A pruning machine's relays need a sealed steel housing on top of a frame rail. This part is its back, floor and roof. Two end plates and a front frame, all 2 mm steel, are welded on later. Ten a year.

Datum: middle of the back wall; x along the rail, z up.

- Rail: 40 mm wide. Two M8 bolts come up through it at x = -73.5 and 76.5, in the middle of the housing's depth.
- Circuit board: 130 x 80 mm, on six clinched standoffs that need 4.2 mm holes at (-60, -35), (19, -35), (60, -35), (-60, 35), (0, 35) and (60, 35).
- Safety relay: 80 mm high. With its mounting rail it stands 103.5 mm off the back. Two M5 rivet nuts hold it, in 7 mm holes at (-97, 0) and (-77, 0).
- Engine vibration, rain.

Back, floor and roof are one sheet with two folds, so no seam runs along the top where rain lies. Mild steel 2 mm thick is stiff enough at this size, takes clinched standoffs and welds to the other plates.

The relay sets the depth. The folded piece is 118 mm deep, and the front frame brings the housing to 120 mm. That leaves about 12 mm in front of the relay. The piece is 241 mm long, so that an end plate of 2 mm on each side makes 245 mm. It is 228 mm high.

All holes are cut by laser in the flat: six of 4.2 mm and two of 7 mm in the back, and two of 9 mm in the floor for the M8 bolts. The standoffs and rivet nuts are closed at their ends, so these holes let no water in. The folded piece is small enough to tumble, which takes the burr off its edges.

The part in OpenSCAD (millimetres):

```openscad
/*
Control box.

The origin is the middle of the finished housing, 60 mm in front of the back wall's outer face. X points to the back, Z up,
and Y runs against the brief's x. BOX_X and BOX_BOLT_X are measured along the rail from the rail's middle.
*/

$fn = 96;
eps = 0.01;

BOTH = [-1, 1];
CLEAR_8 = 9;
BOX_X = [251, 496];
BOX_H = 228;
BOX_D = 120;
BOX_T = 2;
RIVET_NUT_D = 7;
BOX_MID = (BOX_X[0] + BOX_X[1]) / 2;
BOX_BOLT_X = [300, 450];
BOARD_HOLE_D = 4.2;
BOARD_HOLES = [[-60, -35], [19, -35], [60, -35], [-60, 35], [0, 35], [60, 35]];
RELAY_X = -87;
HAT_SCREWS = 20;
HAT_HOLES = [for (k = BOTH) [RELAY_X + k * HAT_SCREWS / 2, 0]];

BOX_L = BOX_X[1] - BOX_X[0];

// A rectangle from x0 to x1, centred on the x axis, with its two corners at x1 rounded.
module rounded_end(x0, x1, h, r) {
    hull() {
        translate([x0, -h / 2]) square([1, h]);
        for (k = BOTH)
            translate([x1 - r, k * (h / 2 - r)]) circle(r);
    }
}

// The section in XZ of the folded sheet, open to the front.
module folded_section(t, radius) {
    front = t - BOX_D / 2;
    difference() {
        rounded_end(front, BOX_D / 2, BOX_H, radius + t);
        rounded_end(front - eps, BOX_D / 2 - t, BOX_H - 2 * t, radius);
    }
}

// A cutter through the back wall, at x along the rail and height z.
module back_hole(x, z, d) {
    translate([BOX_D / 2 + eps, -x, z])
        rotate([0, -90, 0])
            cylinder(d = d, h = BOX_T + 2 * eps);
}

difference() {
    rotate([90, 0, 0])
        linear_extrude(height = BOX_L - 2 * BOX_T, center = true)
            folded_section(BOX_T, BOX_T);
    for (x = BOX_BOLT_X)
        translate([0, BOX_MID - x, -BOX_H / 2 - eps])
            cylinder(d = CLEAR_8, h = BOX_T + 2 * eps);
    for (p = BOARD_HOLES)
        back_hole(p[0], p[1], BOARD_HOLE_D);
    for (p = HAT_HOLES)
        back_hole(p[0], p[1], RIVET_NUT_D);
}
```
